- Needed: 1,200 a year, six per sweeper, all alike.
- Five tie the two long rails of a welded frame together. The rails' inner faces are 340 mm apart, and the rails are 30 mm high. Nothing may stand above or below them.
- Two of these five carry the front caster between them, through a bracket welded along the middle 180 mm of each. Worst shock: 2,800 N downward or upward on one tube.
- The sixth is welded at its middle to a 30 mm square stub. It holds a push rod's lug 138 mm to each side of the middle, each loaded with up to 750 N.
- Outdoors, in rain and dirt; the frame is coated after welding.

One length must serve as a beam between rails and as a double cantilever. Square tube suits both: it has flat faces for brackets and lugs, and resists twist from the caster. I take 30 × 30 × 3 mm in S235, flush with the rails, sawn square to 340 mm.

Between the rails, 2,800 N over the middle 180 mm gives 2,800 × (85 - 22.5) = 175 N m, with the ends taken as hinged. As a cantilever, 750 N at 123 mm from the stub's face gives 92 N m. That is about 80 MPa, with the vent hole counted, and 40 MPa, so neither case asks for a special piece.

A 4.2 mm hole at mid-length lets hot air out while both ends are welded shut between the rails.

CAD program (CadQuery, mm):

```python
"""Cross tube."""

import cadquery as cq

TUBE, TUBE_WALL, TUBE_R, TUBE_VENT = 30, 3, 4, 4.2
RAIL_X = 185

start = TUBE / 2 - RAIL_X
end = RAIL_X - TUBE / 2

bore = (
    cq.Workplane("XY", origin=(0, 0, start))
    .rect(TUBE - 2 * TUBE_WALL, TUBE - 2 * TUBE_WALL)
    .extrude(end - start)
    .edges("|Z")
    .fillet(TUBE_R - TUBE_WALL)
)

length = (
    cq.Workplane("XY", origin=(0, 0, start))
    .rect(TUBE, TUBE)
    .extrude(end - start)
    .edges("|Z")
    .fillet(TUBE_R)
    .cut(bore)
)

# lets the air out while both ends are welded shut
vent = (
    cq.Workplane("YZ", origin=(TUBE / 2, 0, (start + end) / 2))
    .circle(TUBE_VENT / 2)
    .extrude(-(TUBE_WALL + 1))
)

result = length.cut(vent)
```
